- A side arm of the frame, 1.5 m above the floor, through which the poles of a catching net lean outward.
- Datum: the front face of a 30 mm square rear rail, from which the arm reaches forward.
- A removable front rail has its rear face at 407 mm. A 25 mm round bar fixed to it enters the arm by 105 mm, and two M6 bolts cross both from side to side at 315 and 368 mm.
- Plastic pole guides lie on top, held by M5 screws at 58 and 273 mm; no nut can be held underneath.
- Loads: a pole presses with 120 N down and 85 N outward at 318 mm; a person leans on the front rail with 150 N down at 422 mm.
- 1,200 a year, for indoor use.

The arm is a cantilever and a socket in one, which suits a square tube. At 30 × 30 × 2 mm its 26 mm bore takes the 25 mm bar with 0.5 mm on each side, and its faces line up with the rear rail.

At the rear end the downward loads give 120 × 0.318 + 150 × 0.422 = 101 N m, and the outward one 27 N m. With a section modulus near 1,820 mm³ they add up to about 70 MPa, well within S235.

The tube is sawn to 402 mm. It ends 5 mm short of the front rail, so the bolt holes can line up before the ends touch. Two 6.6 mm holes cross both side walls for the bolts. Two 7 mm holes in the top wall alone take blind rivet nuts for the guides. The rear end is welded, then all is powder-coated.

The model, in OpenSCAD:

```openscad
// Frame side. z = 0 is the front face of the rear rail, z runs forward along the arm, and its top is toward +x.

$fn = 96;

CLEAR_6 = 6.6;  // clearance hole for M6
RIVET_HOLE = 7;
MAST_X = -278;
FRAME = 30;
FRAME_WALL = 2;
SIDE_RAIL_END = 139;
FRONT_BOLTS = [52, 105];
GUIDE_SCREWS = [-205, 10];

module rounded_square(size, r) {
    offset(r = r) square(size - 2 * r, center = true);
}

// Along z. Each hole is [z, bearing, diameter, through both walls].
module square_tube(size, wall, length, holes = []) {
    difference() {
        linear_extrude(length) difference() {
            rounded_square(size, 2 * wall);
            rounded_square(size - 2 * wall, wall);
        }
        for (h = holes)
            translate([0, 0, h[0]])
                rotate([0, 90, h[1]])
                    cylinder(d = h[2], h = 2 * size, center = h[3]);
    }
}

start = MAST_X + FRAME / 2;
screws = [for (x = GUIDE_SCREWS) [x - start, 0, RIVET_HOLE, false]];
bolts = [for (x = FRONT_BOLTS) [x - start, 90, CLEAR_6, true]];

square_tube(FRAME, FRAME_WALL, SIDE_RAIL_END - start, concat(screws, bolts));
```
